- Keeps the battery pack of a robot vacuum from rattling in its bay. Two per robot, so 1,000,000 a year.
- The pack weighs about 0.42 kg and rests on the bottom cover. Above its flat plastic lid, 40.5 × 134 mm, 1.6 mm remains to the bay's roof.
- Datum: the middle of the lid. A plug opening in the roof, 7.6 × 17.6 mm, is centred 14 mm behind and 49 mm to the right; it must stay free.
- Jolts at thresholds reach about 3 g.
- The pack goes in from below and may be changed once or twice in the robot's life.

A 3 g jolt on 0.42 kg is 12 N, or 6 N a pad. The gap varies with two mouldings and a cover that gives, so the filler has to be soft.

Foam sheet 2 mm thick is squeezed to 1.6 mm, a fifth of its thickness. At 30 × 20 mm a pad has 600 mm², so the grade must push back with about 10 kPa at that squeeze; this is to be tested.

The pads are glued to the lid 40 mm to each side of the middle and 3 mm forward, with their long sides across the robot. The right one then stays 3 mm clear of the plug opening. Both are the same plain rectangle with 2 mm corners, cut by a steel-rule die, so they can't be mixed up.

CAD program (CadQuery, mm):

```python
"""Battery pad. The origin is the middle of its own glued underside, not of the lid; x runs along its long side, which lies across the robot, and z points up."""

import cadquery as cq

PACK_PAD = (30.0, 20.0)


def make_battery_pad():
    return cq.Workplane("XY").rect(*PACK_PAD).extrude(2).edges("|Z").fillet(2)


result = make_battery_pad()
```
